- Job: carry the magnetic flux and the coils of a two-phase stepper motor with 200 steps a turn and 0.7 N m.
- Datum: motor axis and front end face.
- Rotor: 24.87 mm across, 50 teeth at 7.2°, 38 mm long, centred lengthwise.
- End caps: rims 42.5 mm apart and 42.3 mm square; 25.01 mm spigots enter each end by 1.5 mm as a transition fit.
- Four M3 tie screws run through on a 31 mm square.
- Eight coils, four a phase, each of 30 turns of 0.63 mm wire, laid by a 1.2 mm needle working from the bore. They need 0.2 mm of insulation from the core.
- End plates locate by 1.3 mm pegs, 2.5 mm long, on a 39 mm circle midway between coils.
- Field reverses at up to about 500 Hz; copper reaches about 90 °C.
- 100,000 a year.

A reversing field calls for thin plates, and the volume pays for a die. The core is 85 interlocked plates of 0.5 mm electrical steel, all of one outline.

Eight poles at 45° stand 6.25 rotor pitches apart, which gives the quarter-pitch step. Each pole has six teeth at 7°, slightly closer than the rotor's, to soften the detent. The teeth are 0.58 mm wide, still more than the plate's thickness, so they can be punched.

The 25 mm bore leaves a 0.065 mm gap to the rotor. It is honed after winding, which also clears it of varnish.

Poles are 4.6 mm wide. Their flux splits two ways, so the 2.45 mm yoke matches half a pole. The shoes thicken from 1.5 mm at their tips toward the pole, where they carry more flux. Openings of 1.6 mm pass the needle, and 3.4 mm holes clear the tie screws.

The part in FreeCAD (millimetres):

```python
"""Stator core."""

import math

import FreeCAD as App
import Part
from FreeCAD import Vector

FRAME = 42.3
STACK_LENGTH = 42.5
HOLE_SQUARE = 31
CORNERS = [(x * HOLE_SQUARE / 2, y * HOLE_SQUARE / 2) for x, y in ((1, 1), (-1, 1), (-1, -1), (1, -1))]
TIE_HOLE = 3.4
PLATE, SEAM_WIDTH, SEAM_DEPTH = 0.5, 0.15, 0.1
STACK_CORNER_D, STACK_CORNER_R = 50, 2
BORE_D = 25
POLES, POLE_WIDTH, POLE_TEETH, POLE_TOOTH_ANGLE = 8, 4.6, 6, 7  # teeth closer than the rotor's soften the detent
POLE_ANGLE = 360 / POLES
YOKE_FLATS, SHOE_FLATS, SLOT_R = 37.4, 28, 0.5  # the shoes thicken from their tips toward the pole
SLOT_OPENING = 1.6  # the lane of the 1.2 winding needle, kept free between the coils too
GROOVE_WIDTH, GROOVE_DEPTH = 0.95, 0.6
COIL_RADIUS = (YOKE_FLATS + SHOE_FLATS) / 4
AXIS = Vector(0, 0, 1)


def round_uprights(prism, radius):
    """Fillet all the upright edges of a prism."""
    uprights = [e for e in prism.Edges if abs(e.Vertexes[0].Z - e.Vertexes[-1].Z) > 1e-3]
    return prism.makeFillet(radius, uprights)


def frame_prism(height, inset=0):
    """The frame's square, its corners cut by a circle and rounded."""
    side = FRAME - 2 * inset
    square = Part.makeBox(side, side, height, Vector(-side / 2, -side / 2, 0))
    disc = Part.makeCylinder(STACK_CORNER_D / 2 - inset, height)
    return round_uprights(square.common(disc), STACK_CORNER_R - inset)


def around(shape, start=0):
    """One copy of the shape for each pole."""
    return [shape.rotated(Vector(), AXIS, start + n * POLE_ANGLE) for n in range(POLES)]


def slots():
    """The eight winding slots."""
    half = math.radians(POLE_ANGLE / 2)
    side = POLE_WIDTH / 2
    shoe = (SHOE_FLATS / 2 - side * math.sin(half)) / math.cos(half)
    yoke = YOKE_FLATS / 2
    next_pole = App.Rotation(AXIS, POLE_ANGLE)
    points = [
        Vector(shoe, side, 0),
        Vector(yoke, side, 0),
        Vector(yoke, yoke * math.tan(half), 0),
        next_pole.multVec(Vector(yoke, -side, 0)),
        next_pole.multVec(Vector(shoe, -side, 0)),
    ]
    slot = Part.Face(Part.makePolygon(points + points[:1])).extrude(Vector(0, 0, STACK_LENGTH))
    return around(round_uprights(slot, SLOT_R))


def slot_openings(width):
    """The gaps between the pole shoes, which pass the winding needle."""
    length = 2 * COIL_RADIUS - SHOE_FLATS
    opening = Part.makeBox(length, width, STACK_LENGTH, Vector((SHOE_FLATS - length) / 2, -width / 2, 0))
    return around(opening, POLE_ANGLE / 2)


def grooves():
    """Five grooves leave six teeth on each pole"""
    inner = BORE_D / 2 - GROOVE_DEPTH
    tip = BORE_D / 2 + GROOVE_DEPTH
    side = GROOVE_WIDTH / 2
    start, end = Vector(tip - side, side, 0), Vector(tip - side, -side, 0)
    lines = Part.makePolygon([start, Vector(inner, side, 0), Vector(inner, -side, 0), end])
    arc = Part.Arc(end, Vector(tip, 0, 0), start).toShape()
    groove = Part.Face(Part.Wire(lines.Edges + [arc])).extrude(Vector(0, 0, STACK_LENGTH))
    span = (POLE_TEETH - 2) * POLE_TOOTH_ANGLE
    cuts = []
    for n in range(POLE_TEETH - 1):
        cuts += around(groove, n * POLE_TOOTH_ANGLE - span / 2)
    return cuts


bore = Part.makeCylinder(BORE_D / 2, STACK_LENGTH)
tie_holes = [Part.makeCylinder(TIE_HOLE / 2, STACK_LENGTH, Vector(x, y, 0)) for x, y in CORNERS]
core = frame_prism(STACK_LENGTH).cut([bore] + slots() + slot_openings(SLOT_OPENING) + grooves() + tie_holes)
core = core.removeSplitter()

# A plate's cut edge falls back at both faces, which shows as a seam
blank = Part.makeBox(FRAME + 2, FRAME + 2, SEAM_WIDTH, Vector(-FRAME / 2 - 1, -FRAME / 2 - 1, 0))
seam = blank.cut(frame_prism(SEAM_WIDTH, SEAM_DEPTH))
seams = [
    seam.translated(Vector(0, 0, n * PLATE - SEAM_WIDTH / 2))
    for n in range(round(STACK_LENGTH / PLATE) + 1)
]

result = core.cut(seams)
Part.show(result)
```
